- Fastens a plough body to its beam. One plate lies over the beam and one under it, for 14 bodies a machine: 280 a year.
- Beam: 140 mm square tube with 24 mm corner radii, at 45° to the travel. It must not be drilled.
- Under the lower plate hang two upright cheeks, 12 mm thick and 42 mm apart, along the travel and 230 mm long.
- Worst load: 30 kN against the travel, 720 mm below the beam's underside.
- Bodies are moved or replaced with hand tools.
- The same piece must serve left-hand and right-hand ploughs.

With no holes allowed in the beam, bolts have to pass beside it. Four M20 bolts stand 82 mm from its centre line, which puts their shanks 2 mm clear of its faces.

The stone load tips the body with 30 kN × 0.72 m = 21.6 kNm. As the beam lies at 45°, 15.3 kNm of that rolls the plate over the edge of the beam's flat, 46 mm from the centre line. To keep the joint closed the four bolts must press with 15.3 kNm / 0.046 m = 333 kN, or 83 kN each; they are tightened to only 60 kN each, at which it opens. They must be of grade 8.8 and tightened to 100 kN each, which leaves a fifth to spare.

The plate is a parallelogram: two edges follow the beam, and two follow the travel, beside the cheeks. The nuts sit 55 mm off the middle and clear the cheeks.

The plate rests on the beam's flat, which begins 24 mm inside its face, so each bolt will then bend it with 100 kN × 36 mm. In 25 mm S355 that is 272 N/mm², against a yield point of 345. Turned over, the laser-cut piece fits the opposite hand.

The model, in build123d:

```python
"""Clamp plate, drawn upright about its middle: x runs along the travel, z across it, and y through the thickness."""

import math
from build123d import *

BEAM = 140
CLAMP_T = 25
CLAMP_Y = 55
CLAMP_GAP = BEAM / 2 + 12
CLAMP_BOLTS = [(y + side * CLAMP_GAP * math.sqrt(2), y) for y in (-CLAMP_Y, CLAMP_Y) for side in (-1, 1)]
CLEAR = {6: 6.6, 8: 9, 12: 13.5, 16: 17.5, 20: 22, 24: 26}


def outline(*corners, mode=Mode.ADD):
    """A polygon; a third number rounds that corner."""
    with BuildSketch() as shape:
        with BuildLine():
            FilletPolyline(*[c[:2] for c in corners], radius=[c[2] if len(c) > 2 else 0 for c in corners], close=True)
        make_face()
    add(shape.sketch, mode=mode)


def holes(d, *centres):
    with Locations(*centres):
        Circle(d / 2, mode=Mode.SUBTRACT)


with BuildPart() as plate:
    with BuildSketch(Plane.XZ):
        outline(*[(y + side * (CLAMP_GAP * math.sqrt(2) + 53), y, 15) for y, side in ((-90, -1), (-90, 1), (90, 1), (90, -1))])
        holes(CLEAR[20], *CLAMP_BOLTS)
    extrude(amount=CLAMP_T / 2, both=True)

result = plate.part
```
